A hydraulic ram folds a mower's wing by pushing outward with up to 56 kN on a 30 mm pin beside the arm's beam, and this part is the one of the pin's two supports that stands nearer to the beam. Measured from the ram's centreline, the beam's face is 103 mm away and the supports' inner faces must be 40 mm apart, for an eye that reaches 30 mm beyond the pin; closing plates above and below stand 90 mm apart with the pin midway. They are 8 mm thick, and are welded to both supports and along 250 mm of the beam. Each of the 60 machines built a year has two, and they see shock loads and weather.

The pin needs a flat cheek parallel to the ram, but the force has to end up in a beam to one side. One bent plate does both: a straight leg with the hole, then a leg at 45° that runs outward to the beam. When the ram lifts, it presses this leg against the beam.

It is 12 mm S235, 90 mm high, laser cut and bent on a 20 mm inner radius. The leg stays flat for about 45 mm past the pin, beyond the end of the ram's eye.

Half the ram's force is 28 kN. On the 30 × 12 mm seat that is 78 MPa, and across the metal beside the 30.3 mm hole 39 MPa. Alone, the plate would fold: the 28 kN acts 73 mm from the middle of its end at the beam, and those 2.0 kNm would put 940 MPa on its 90 × 12 mm section. The closing plates take this bending in their own plane. The ram's full 56 kN, 103 mm from the beam, is 5.8 kNm, and on two plates 8 mm thick and 250 mm long that is 35 MPa. So their welds to this part and to the beam must not be left out. The end is cut square, so it meets the beam at one corner and leaves an open groove for the weld.

The part in CadQuery (millimetres):

```python
"""Inner ram ear."""

import cadquery as cq
from math import radians, sqrt, tan

WING_Y = 820
TUBE_Y = 310
PIN_D = 30
LUG_T = 12
NARROW_GAP = 40
PIN_HOLE = PIN_D + 0.3
ARM_TOP = 75
ARM_W = 64
ARM_T = 8
RAM_PIN = (807, 22)
RAM_Y = 375


def ram_ear_path(y, crease=RAM_PIN[0] + 58):
    """In plan: x from the arm pivot, y from the ram; it runs on at 45 degrees to the beam."""
    reach = WING_Y - TUBE_Y - ARM_W / 2 - RAM_Y - y - LUG_T / sqrt(2)
    return [(RAM_PIN[0] - 60, y), (crease, y), (crease + reach, y + reach)]


INNER_EAR = ram_ear_path(NARROW_GAP / 2)
EAR_HIGH = 2 * (ARM_TOP - ARM_T - RAM_PIN[1])
radius = 20

start, crease, end = INNER_EAR
near = [start, crease, end]
far = [
    (start[0], start[1] + LUG_T),
    (crease[0] - LUG_T * tan(radians(22.5)), crease[1] + LUG_T),
    (end[0] - LUG_T / sqrt(2), end[1] + LUG_T / sqrt(2)),
]

ear = (
    cq.Workplane("XY")
    .workplane(offset=-EAR_HIGH / 2)
    .polyline(near + far[::-1])
    .close()
    .extrude(EAR_HIGH)
)

# The bend: inner radius, then outer radius
ear = ear.edges("|Z").edges(cq.selectors.NearestToPointSelector((*far[1], 0))).fillet(radius)
ear = ear.edges("|Z").edges(cq.selectors.NearestToPointSelector((*near[1], 0))).fillet(radius + LUG_T)

pin_hole = (
    cq.Workplane("XZ", origin=(RAM_PIN[0], start[1], 0))
    .circle(PIN_HOLE / 2)
    .extrude(-LUG_T)
)

result = ear.cut(pin_hole)
```
